Electrical plugs at 230 V and 5 V lie in a room in a motor's base that is open from below. This part closes it and comes off when a cable is changed. The base's underside, which stands on the machine bed, is the datum, and the base can be recessed 3 mm around the opening.

The opening joins a 48 mm circle on the axis, a 16 mm wide way along +x, a ring sector from radius 40.5 to 57.5 between -66° and 53°, and a bay 48 mm wide from x = 45 to 62. Solid metal for fixing lies at radius 32 at 180° and at radius 62.5 at ±38°. Six screw heads in 9.5 mm pockets at radius 32, from 30° on every 60°, stay free. A 23.4 mm tube turns through the middle. Nothing may touch the bed, a 1 mm wire must not get in, and the part must be earthed. 800 a year.

It is a flat plate with an odd outline, so I cut it by laser from 5052-H32 sheet; a stamping die isn't worth it for 800. The sheet is 2.5 mm thick and lies in the 3 mm recess, so it stays 0.5 mm clear of the bed. 2.66 mm would leave a full 1 mm of straight hole beyond the countersinks, but aluminium sheet isn't stocked in it, and 3 mm would fill the recess.

The outline follows the opening with a lap of at least 1.5 mm all round, which closes the gap to a wire but keeps off the six screw pockets. Three ears 11 mm wide reach the solid metal.

Screw heads may not stand out either, so the holes are countersunk for M3. The cone goes 1.66 mm deep and leaves 0.84 mm of straight hole. The plate is black anodised, which insulates, so the countersinks stay bare and the screws earth it. The base is anodised too, so its three M3 threads must be masked or tapped afterwards. The centre hole is 24.4 mm, 0.5 mm clear of the turning tube, too narrow for the 1 mm wire.

The part in CadQuery (millimetres):

```python
"""Bottom cover. z = 0 is its own lower face, 0.5 above the base's underside."""

from math import cos, degrees, hypot, radians, sin
import cadquery as cq

SEAM = 0.5
CLEARANCE = {2.5: 2.9, 3: 3.4, 5: 5.5}
CSK_D = 6.72                # ISO 10642 M3
TUBE_TAIL_D = 23.4
HUB_PCD = 64
CABLE_WAY_W = 16
GLAND_WALL_X = 62
ACCESS_D = 48
WINDOW_RS, WINDOW_ANGLES = (40.5, 57.5), (-66, 53)        # the terminal room, open from below
BAY_X, BAY_W = 45, 48
BAY_BLEND_R = 3.5
COVER_T = 2.5               # a stock sheet
COVER_LAP = 1.5
COVER_EAR_W = 11
COVER_EARS = [(HUB_PCD / 2, 180), (62.5, -38), (62.5, 38)]               # radius, angle
CABLE_R = 53.3


def polar(r, angle):
    return r * cos(radians(angle)), r * sin(radians(angle))


COVER_SPOTS = [polar(*ear) for ear in COVER_EARS]


def sector(inner, outer, start, end, height):
    """A piece of a ring, from one angle to another."""
    middle = (start + end) / 2
    return (
        cq.Workplane("XY")
        .moveTo(*polar(inner, start))
        .lineTo(*polar(outer, start))
        .threePointArc(polar(outer, middle), polar(outer, end))
        .lineTo(*polar(inner, end))
        .threePointArc(polar(inner, middle), polar(inner, start))
        .close()
        .extrude(height)
    )


def sharp(edge):
    """Whether an upright edge is a corner, not the smooth start of an ear's round end."""
    c = edge.Center()
    return all(hypot(c.x - x, c.y - y) > COVER_EAR_W / 2 + 0.01 for x, y in COVER_SPOTS)


# The encoder's opening, its cable's way, the terminal room and the bay behind the glands
lap_angle = degrees(COVER_LAP / WINDOW_RS[0])
cable_way = cq.Workplane("XY").box(
    CABLE_R, CABLE_WAY_W + 2 * COVER_LAP, COVER_T, centered=(False, True, False)
)
terminal_room = sector(
    WINDOW_RS[0] - COVER_LAP, WINDOW_RS[1] + COVER_LAP,
    WINDOW_ANGLES[0] - lap_angle, WINDOW_ANGLES[1] + lap_angle,
    COVER_T,
)
bay = (
    cq.Workplane("XY", origin=(BAY_X, 0, 0))
    .box(GLAND_WALL_X - BAY_X + COVER_LAP, BAY_W + 2 * COVER_LAP, COVER_T, centered=(False, True, False))
)

cover = (
    cq.Workplane("XY")
    .circle(ACCESS_D / 2 + COVER_LAP)
    .extrude(COVER_T)
    .union(cable_way)
    .union(terminal_room)
    .union(bay)
)
for r, angle in COVER_EARS:
    ear = (
        cq.Workplane("XY")
        .center(*polar(r - COVER_EAR_W / 2, angle))
        .slot2D(2 * COVER_EAR_W, COVER_EAR_W, angle)
        .extrude(COVER_T)
    )
    cover = cover.union(ear)

cover = cover.edges("|Z").filter(sharp).fillet(BAY_BLEND_R)

cover = (
    cover.faces("<Z")
    .workplane(origin=(0, 0, 0))
    .hole(TUBE_TAIL_D + 2 * SEAM)
    .faces("<Z")
    .workplane(origin=(0, 0, 0))
    .pushPoints(COVER_SPOTS)
    .cskHole(CLEARANCE[3], CSK_D, 90)
)

result = cover
```
